Please design the link between a gripper's piston and its three jaws. It moves 11.5 mm along the axis and must drive each jaw 8 mm radially, both ways. Heights in millimetres from the jaw faces, in the closed position.

The jaws stand 120° apart. Each has a slanted slot, 35° off the axis and leaning outwards with height: 10.4 wide inside, with a 5.2 mouth facing the axis between lips 3 thick. At height 18 the lips' inner surfaces are at radius 19.4 and the slot's floor at 23.1. Jaw forces act on these surfaces.

The shank runs in a 15 bore from height 21.2 to 30, through an O-ring. The piston sits on its end at 43.2 and locates on it with a 15 pilot; an M6 screw holds it. Arms must stay within radius 27 and go in through 14.5 wide openings. Behind these, from height 19.8 to the end wall at 21.2, they have a recess 12 wide, opened out to 16 diameter round the shank. Opening moves the link towards the jaw faces, where the inside of a cover lies at 3.2.

Air gives up to 1,760 N closing and 1,900 N opening, many million times, greased. We build 1,200 a year.

Arms and shank are one piece of 16MnCr5, so no joint sits where the arms bend both ways. It is turned, milled, case-hardened and ground on shank and ramps.

Each arm is 9.6 mm wide and 6 mm thick and ends in a T-head on a 5 mm web. The head's outer face pushes the jaw out and its two inner faces pull it in, with 0.03 mm of play on each side. The arms are 48 mm across.

Opening at 8 bar puts 634 N on each arm. At the edge of the shank that bends a plain arm section to 634 × 15.9 / 57.6 = 175 MPa. The arms therefore blend into each other with 12 mm radii, and the grinding run-out behind them is a full R0.6.

The shank is 14.94 mm across, with a long lead-in for its seal. Its M6 hole ends above the run-out, so that section stays solid. A small O-ring seat in the end seals the screw joint. A shallow pocket in each outer ramp holds grease.

The part in CadQuery (millimetres):

```python
"""Wedge hook."""

from math import cos, radians, sin

import cadquery as cq

TAP_DRILL = {2: 1.6, 2.5: 2.05, 3: 2.5, 4: 3.3, 5: 4.2, 6: 5, 8: 6.8}
SHANK_D = 15
GREASE_DEPTH = 0.5
RAMP, ARM_ANGLES = 35, (0, 120, 240)
RAMP_LIP = 5.6
RAMP_FLOOR = 8.6
ARM_W = 9.6
WEB_W = 5
RAMP_PLAY = 0.03
RAMP_ROOT = 1.6  # the arm's grooves are 1 wider than the lips, which enter them off centre
WEB_RELIEF_W, WEB_RELIEF, WEB_RELIEF_AT = 1.5, 0.2, 4  # the wheel's run-out at the root of each inner ramp
HEAD_Z, HEAD_H, ARM_ROOT = 15, 6, 12
HEAD_POCKET_D, HEAD_POCKET_Z = 3, 17.2  # a grease pocket in each outer ramp
SHANK_PLAY, SHANK_END_Z = 0.06, 43.2
UNDERCUT_D, UNDERCUT_R = 14.4, 0.6  # the wheel's run-out is fully rounded, as the arms bend both ways at its root
SHANK_LEAD = 0.4  # twice as long, for the shank seal
PISTON_M = 6
SHANK_THREAD = 15
SHANK_HOLE = 17
HEAD_D = 48
CORD, GLAND = 1.5, 1.15  # static O-rings and the depth of their seats
JOINT_RING = 7
FAR = 60  # cuts run out this far


def ramp_x(distance, z):
    """How far out a ramp plane lies at height z."""
    return (distance + z * sin(radians(RAMP))) / cos(radians(RAMP))


def ramp_plane():
    """Square to the ramps: x is the distance of a ramp plane, y runs across the jaw."""
    a = radians(RAMP)
    return cq.Plane(origin=(0, 0, 0), xDir=(cos(a), 0, -sin(a)), normal=(sin(a), 0, cos(a)))


def wedge_head(height):
    arm = cq.Workplane("XY", origin=(0, 0, HEAD_Z)).box(FAR, ARM_W, height, centered=(False, True, False))
    head = arm
    for angle in ARM_ANGLES[1:]:
        head = head.union(arm.rotate((0, 0, 0), (0, 0, 1), angle))
    return (
        head.edges("|Z")
        .filter(lambda e: (e.Center().x ** 2 + e.Center().y ** 2) ** 0.5 < ARM_W)
        .fillet(ARM_ROOT)
        .intersect(cq.Workplane("XY").circle(HEAD_D / 2).extrude(FAR))
    )


shank, undercut_z = (SHANK_D - SHANK_PLAY) / 2, HEAD_Z + HEAD_H + UNDERCUT_R
wedge = wedge_head(undercut_z - HEAD_Z)

# Each arm ends in a T-head: its outer face opens the jaw, its two inner faces close it
floor = RAMP_FLOOR - RAMP_PLAY
lip_w = RAMP_LIP + RAMP_PLAY - RAMP_ROOT
jaw = (
    cq.Workplane(ramp_plane())
    .pushPoints([(floor + ARM_W / 2, 0)])
    .rect(ARM_W, 2 * ARM_W)
    .extrude(FAR)
    .pushPoints([(RAMP_ROOT + lip_w / 2, side * (WEB_W + ARM_W) / 2) for side in (1, -1)])
    .rect(lip_w, ARM_W)
    .extrude(FAR)
    .pushPoints([(WEB_RELIEF_AT + WEB_RELIEF_W / 2, side * WEB_W / 2) for side in (1, -1)])
    .rect(WEB_RELIEF_W, 2 * WEB_RELIEF)
    .extrude(FAR)
)
pocket = (
    cq.Workplane(
        cq.Plane(
            origin=(ramp_x(floor, HEAD_POCKET_Z), 0, HEAD_POCKET_Z),
            xDir=(0, 1, 0),
            normal=(cos(radians(RAMP)), 0, -sin(radians(RAMP))),
        )
    )
    .workplane(offset=-GREASE_DEPTH)
    .circle(HEAD_POCKET_D / 2)
    .extrude(GREASE_DEPTH + 1)
)
for angle in ARM_ANGLES:
    wedge = wedge.cut(jaw.rotate((0, 0, 0), (0, 0, 1), angle))
    wedge = wedge.cut(pocket.rotate((0, 0, 0), (0, 0, 1), angle))

wedge = wedge.union(
    cq.Workplane("XZ")
    .polyline([
        (0, undercut_z),
        (shank, undercut_z),
        (shank, SHANK_END_Z - 2 * SHANK_LEAD),
        (shank - SHANK_LEAD, SHANK_END_Z),
        (0, SHANK_END_Z),
    ])
    .close()
    .revolve(360, (0, 0, 0), (0, 1, 0))
)

# The backs of the arms run tangent into the shank's undercut
wedge = wedge.cut(
    cq.Workplane("XZ")
    .pushPoints([(UNDERCUT_D / 2 + FAR / 2, undercut_z)])
    .slot2D(FAR, 2 * UNDERCUT_R)
    .revolve(360, (0, 0, 0), (0, 1, 0))
)

wedge = (
    wedge.faces(">Z")
    .workplane(origin=(0, 0, SHANK_END_Z))
    .cboreHole(PISTON_M, JOINT_RING + 2 * CORD, GLAND, SHANK_THREAD)
    .faces(">Z")
    .workplane(origin=(0, 0, SHANK_END_Z))
    .hole(TAP_DRILL[PISTON_M], SHANK_HOLE)
)

result = wedge
```
